Two of these hold the landing skids under a quadcopter; that makes 4,000 a year. Datum: the middle of the floor's underside, on the centre line.

The floor has M2 clearance holes 17 mm to each side, and a free 4 mm hole at the datum. Side walls stand 20.75 to 22.25 mm out and reach 2.25 mm below the floor, with a notch 8.4 mm wide where the strut passes. The skids are 3 mm tubes running fore and aft, 38 mm to each side and 20.75 mm below the datum.

A 3 g landing puts up to 13 N on one strut, and students will land harder than that. The tubes should push in by hand and hold without screws. Expect grass and hard ground.

Hard landings call for a leg that springs rather than cracks, so I mould it in PA6 as one bow. A flat bar, 2.5 × 6 mm, lies under the floor. From knees at 20.5 mm the legs taper to 1.8 × 4 mm at the tubes, and so bend along their whole length. At 6.5 N a leg, the knee sees 6.5 × 17.5 = 114 N mm, or 18 MPa, which leaves a reserve for clumsy landings.

Each leg ends in an eye 8 mm long and 5 mm across. Its 2.85 mm bore is smaller than the tube, and a 1 mm slit underneath turns it into a spring clip. The bore is held to ± 0.05 mm, because the grip depends on it. Its mouths are chamfered to start the tube.

The mould opens along the eyes, which carry 1 degree of draft; one slide forms the two 2.2 mm screw holes. The gate is at the middle of the bar, where its stub disappears into the floor's 4 mm hole.

The part in CadQuery (millimetres):

```python
"""Skid strut. Its top, which lies under the floor, is z = 0."""

import math
import cadquery as cq

M2_CLEAR = 2.2
LEAD_IN = 0.3
CORNER = 1.0  # inside of the knees
FLOOR_Z = 24
SLEEVE_D = 6.5
SKID_Z, TRACK = SLEEVE_D / 2, 76
TUBE_D = 3
EYE_D, EYE_LONG, EYE_DRAFT = 5, 8, 1
EYE_BORE, EYE_SLIT = TUBE_D - 0.15, 1  # slit underneath, the eye is a spring clip: the tube slides at about 30 N
KNEE_X, KNEE_R = 20.5, 3
BAR_THICK, BAR_WIDE = 2.5, 6
ANKLE_THICK, ANKLE_WIDE = 1.8, 4  # the legs taper from the bar to the eyes, and so spring along their whole length
STRUT_SCREW_X = 17  # under the floor's M2 holes


def both_sides(x, y):
    return [(x, y), (-x, y)]


def mirrored(half):
    """The closed outline's points, from those of its right half."""
    return [*half, *[(-x, y) for x, y in half[::-1]], half[0]]


eye, drop = TRACK / 2, FLOOR_Z - SKID_Z
lean = math.atan2(drop - BAR_THICK / 2, eye - KNEE_X)
mitre, out, up = BAR_THICK / 2 * math.tan(lean / 2), ANKLE_THICK / 2 * math.sin(lean), ANKLE_THICK / 2 * math.cos(lean)
half = [(KNEE_X - mitre, -BAR_THICK), (eye - out, -drop - up), (eye + out, -drop + up), (KNEE_X + mitre, 0)]
bow = (
    cq.Sketch()
    .polygon(mirrored(half))
    .vertices(">>Y[-2]")
    .fillet(CORNER)
    .reset()
    .vertices(">Y")
    .fillet(KNEE_R)
    .reset()
)
flank = [(ANKLE_WIDE / 2, -drop - up), (BAR_WIDE / 2, -BAR_THICK), (BAR_WIDE / 2, 0)]
sides = cq.Sketch().polygon(mirrored(flank))
strut = (
    cq.Workplane("XZ")
    .placeSketch(bow)
    .extrude(BAR_WIDE / 2, both=True)
    .intersect(cq.Workplane("YZ").placeSketch(sides).extrude(TRACK, both=True))
)

eyes = cq.Workplane("XZ").pushPoints(both_sides(eye, -drop))
strut = (
    strut.union(eyes.circle(EYE_D / 2).extrude(EYE_LONG / 2, both=True, taper=EYE_DRAFT))
    .cut(eyes.circle(EYE_BORE / 2).extrude(EYE_LONG, both=True))
    .faces("<Y or >Y")
    .edges(cq.selectors.RadiusNthSelector(0))
    .chamfer(LEAD_IN)
)
slits = (
    cq.Workplane("XY", origin=(0, 0, -drop))
    .pushPoints(both_sides(eye, 0))
    .rect(EYE_SLIT, EYE_LONG)
    .extrude(-EYE_D)
)
screws = (
    cq.Workplane("XY")
    .pushPoints(both_sides(STRUT_SCREW_X, 0))
    .circle(M2_CLEAR / 2)
    .extrude(-2 * BAR_THICK)
)

result = strut.cut(slits).cut(screws)
```
